On the crane's vacuum frame, two suction hoses come up inside a hollow hub and must branch to four cups. Each ends on the tail of a swivel tee. Please design the piece that carries both tees and closes the hub.

The hub's face is flat, with a round 50 mm window. Two M6 threads lie on a line through its centre, 38 mm to each side. The tees have M16 × 1.5 studs, 8 mm long, and hexagons 20 mm across flats; each must turn while it is tightened. Their 20 mm tails and the 12 mm hoses pass through the window. For service, it lifts off with the hoses still on. The vacuum stays inside hoses and tees, so the hub needn't be airtight. Loads are only tugs on hoses. Rain and dust; 20 a year.

The hoses are clipped on first, outside the hub, and then the whole set goes down over the window. So both tees sit on one small cover with two screws.

I cut it by laser from 5 mm S235, then tap and paint it. The 8 mm studs pass through with 3 mm to spare, so the full thickness carries thread. That is over three turns, enough for a hose fitting.

The tees stand 13 mm each side of the centre. Their hexagons measure 23 mm over the corners, so at 26 mm apart each turns past the other with 3 mm left. Both tails stay well inside the 50 mm window.

The outline is a 60 mm circle drawn out to a 10 mm radius round each screw, 96 mm long in all. It laps the window by 5 mm all round, which keeps most rain and dust out, and has 6.6 mm holes for the screws.

The part in build123d (millimetres):

```python
"""Tee plate. Both hoses are drawn out through the hub and clipped to the tees' tails; then this plate is screwed over the window."""

from math import asin, atan2, cos, hypot, sin
from build123d import *

TEES = [(0, -13), (0, 13)]
TEE_PLATE_T = 5
TEE_SCREWS = [(0, -38), (0, 38)]
TEE_WINDOW = 50
CLEAR = {3: 3.4, 4: 4.5, 5: 5.5, 6: 6.6, 8: 9, 10: 11, 12: 13.5, 16: 17.5, 20: 22}
ADD, CUT = Mode.ADD, Mode.SUBTRACT
Z = Vector(0, 0, 1)
BASE = (Align.CENTER, Align.CENTER, Align.MIN)


def rounds(points, along, d, length, mode=ADD):
    with Locations(*[Plane(p, z_dir=along) for p in points]):
        Cylinder(d / 2, length, align=BASE, mode=mode)


def holes(points, along, d, depth):
    rounds(points, along, d, depth, CUT)


def contour(*nodes):
    """The outline of a belt laid anticlockwise round corners (u, v) and circles (u, v, radius); a negative radius is hollow."""
    nodes = [(*n, 0)[:3] for n in nodes]
    runs = []
    for (u0, v0, r0), (u1, v1, r1) in zip(nodes, nodes[1:] + nodes[:1]):
        a = atan2(v1 - v0, u1 - u0) - asin((r1 - r0) / hypot(u1 - u0, v1 - v0))
        runs.append((Vector(u0 + r0 * sin(a), v0 - r0 * cos(a)), Vector(u1 + r1 * sin(a), v1 - r1 * cos(a))))
    edges = []
    for (a, b), (c, _) in zip(runs, runs[1:] + runs[:1]):
        edges.append(Edge.make_line(a, b))
        if (c - b).length > 1e-6:
            edges.append(Edge.make_tangent_arc(b, (b - a).normalized(), c))
    return Face(Wire(edges))


def plate(outline, t, on=Plane.XY, mode=ADD):
    extrude(on * outline, t, dir=on.z_dir, mode=mode)


def level(points, z=0, about=(0, 0)):
    """(x, y) places on a level plate."""
    return [(x + about[0], y + about[1], z) for x, y in points]


with BuildPart() as cover:
    plate(contour((*TEE_SCREWS[0], 10), (0, 0, TEE_WINDOW / 2 + 5), (*TEE_SCREWS[1], 10), (0, 0, TEE_WINDOW / 2 + 5)), TEE_PLATE_T)
    holes(level(TEES), Z, 16, TEE_PLATE_T)
    holes(level(TEE_SCREWS), Z, CLEAR[6], TEE_PLATE_T)

result = cover.part
```
